A guard post stands at the edge of a robot's roller deck, on the top flange of a folded 4 mm steel channel. People lean on the post. This part lies under the flange and keeps the post's foot from bending it.

Datum: the post's axis; forward, and inboard towards the deck.

- Post: 25 mm square, held by an M6 screw from below on its axis.
- The flange ends 6 mm inboard of the axis, apart from an ear as wide as the post beneath it.
- The channel's web is 38 mm inboard, with an inside bend radius of 4 mm.
- Three M5 screws pass through the flange 25 mm inboard, at −22, 54 and 130 forward, into a profile on top.
- Load: 150 N sideways on the post, 809 mm up.
- One shape should serve left and right. 600 a year, indoors.

The shove makes 150 N × 809 mm = 121 N m at the post's foot. Taken by this plate alone, that moment peaks across the M6 hole, where 49 mm of width remain. With 8 mm of S235 the stress is 231 MPa, just under the 235 MPa yield; 6 mm would see over 400 MPa. The flange's ear takes a share too, but the margin is thin and needs a test.

The body is a strip, 192 mm long and 28 mm wide, held by all three M5 screws, so the moment enters the flange along its length. Its inner edge stops where the channel's bend begins, and it lies flat. A tapered ear reaches out to the post's outer face and takes the M6 screw.

Everything is in one flat outline, laser cut and zinc plated. Without countersinks or bends it can be turned over for the other side. The holes are 6 and 7 mm, 1 mm over their screws.

The part in CadQuery (millimetres):

```python
"""Rear shoe, drawn from the deck's middle: X points to the rear and Y outward, so the post's axis is at (396, 347). Z = 0 is halfway through the plate."""

import cadquery as cq

CHANNEL_Y = 305
CHANNEL_FLANGE = 36
CHANNEL_T = 4  # sized by a shove on a guard post
FLANGE_PITCH = 76
DECK_BOLT_X = 4.5 * FLANGE_PITCH
SHOE_SCREW_X, SHOE_T, SHOE_END = [DECK_BOLT_X + k * FLANGE_PITCH for k in (-1, 0, 1)], 8, 20  # under the top flange at each post
PROFILE = 25
GUIDE_Y = 322
POST_X = (354, -396)
POST_Y = GUIDE_Y + PROFILE

post = 1

x, near, far = abs(POST_X[post]), SHOE_SCREW_X[0] - SHOE_END, SHOE_SCREW_X[-1] + SHOE_END
inner, edge, outer = CHANNEL_Y + 2 * CHANNEL_T, CHANNEL_Y + CHANNEL_FLANGE, POST_Y + PROFILE / 2

result = (
    cq.Workplane("XY")
    .polyline([(near, inner), (far, inner), (far, edge), (x + 34, edge), (x + 16, outer), (x - 16, outer), (x - 34, edge), (near, edge)])
    .close()
    .extrude(SHOE_T / 2, both=True)
    .edges("|Z")
    .fillet(4)
    .copyWorkplane(cq.Workplane("XY", origin=(0, 0, SHOE_T / 2)))
    .pushPoints([(v, GUIDE_Y) for v in SHOE_SCREW_X])
    .hole(6)
    .pushPoints([(x, POST_Y)])
    .hole(7)
)
```
